- Task: carries a sheet bracket on the undriven side of a robot's hip or ankle, so that the servo's shaft isn't loaded from one side only.
- Measured along the joint axis from the servo's middle plane, the fixed case ends at 15 mm and the bracket's sheet lies at 20.5 mm. At the hip the bracket slides on sideways, with 0.2 mm of play.
- Bearing: 8 mm outside diameter, 4 mm wide, from 15.6 to 19.6 mm. Its flange, 9.5 × 0.9 mm, is on the servo's side.
- An M3 screw with a 5.6 mm head holds the inner ring from outside.
- Bracket holes: four on a 12 mm circle, for 2 × 6 mm tapping screws through 1.5 mm sheet.
- Load: about 90 N across the axis when a stalled servo presses the foot's edge on the floor; no torque.
- Dry rooms; 3,200 needed a year.

This part is a bearing housing with four screw holes, and one mould makes both without machining. Glass-filled nylon keeps the seat stiff. The bearing rests on six narrow ribs, each touching it over about 0.37 × 2.7 mm, or 1 mm². If one rib took all 90 N, that would be 90 MPa, and PA6-GF30 stands about 110 MPa even when moist. A rib that still gave would let the bearing sink only 0.05 mm, onto the bore.

A plain moulded bore would scatter too much for a press fit. The bore is therefore 8.1 mm, with six crush ribs standing in to 7.92 mm. A cone on the servo's side leads the bearing in until its flange stops on the inner face.

The disc is 4 mm thick, from 16.5 to 20.5 mm, which leaves 1.5 mm to the case. The bore runs right through, so the screw reaches the inner ring from outside.

At 16 mm diameter, the 1.6 mm pilots on the 12 mm circle have about 1.2 mm of wall on either side, towards bore and rim. At the outer face the chamfer leaves only 0.6 mm towards the rim, and at the inner face the cone leaves 0.85 mm towards the bore. That is thin, and it is why the disc isn't smaller. The outer edge is chamfered 0.5 mm so that a bracket slides over it.

The model, in FreeCAD:

```python
"""Free horn. Its inner face is on z = 0, 16.5 mm from the servo's middle plane, and z points away from the servo."""

import math

import FreeCAD as App
import Part
from FreeCAD import Vector

BEARING_D = 8
SEAT_BORE, SEAT_RIBS = BEARING_D + 0.1, BEARING_D - 0.08      # six crush ribs take up the moulding's scatter
PILOT_2 = 1.6
ARM_T = 4
HORN_D, HORN_PCD = 16, 12


def polar(length, angle):
    a = math.radians(angle)
    return Vector(length * math.cos(a), length * math.sin(a), 0)


def horn_holes(turn=0):
    return [polar(HORN_PCD / 2, turn + 90 * k) for k in range(4)]


def bearing_seat():
    """A bore with crush ribs, and a lead-in on the side of the bearing's flange."""
    rib = Part.makeCylinder(0.5, ARM_T, Vector(SEAT_RIBS / 2 + 0.5, 0, 0))
    ribs = [rib.rotated(Vector(0, 0, 0), Vector(0, 0, 1), 60 * k) for k in range(6)]
    seat = Part.makeCylinder(SEAT_BORE / 2, ARM_T).cut(ribs)
    seat = seat.rotated(Vector(0, 0, 0), Vector(0, 0, 1), 30)
    lead_in = Part.makeCone(SEAT_BORE / 2 + 0.3, SEAT_RIBS / 2 - 0.1, 0.55)
    return seat.fuse(lead_in).removeSplitter()


def horn_blank():
    horn = Part.makeCone(HORN_D / 2, HORN_D / 2 - 0.1, ARM_T)
    top = max(horn.Edges, key=lambda e: e.CenterOfMass.z)
    horn = horn.makeChamfer(0.5, [top])      # leads it into the hip's bracket
    return horn.cut([Part.makeCylinder(PILOT_2 / 2, ARM_T, p) for p in horn_holes()])


result = horn_blank().cut(bearing_seat()).removeSplitter()
Part.show(result)
```
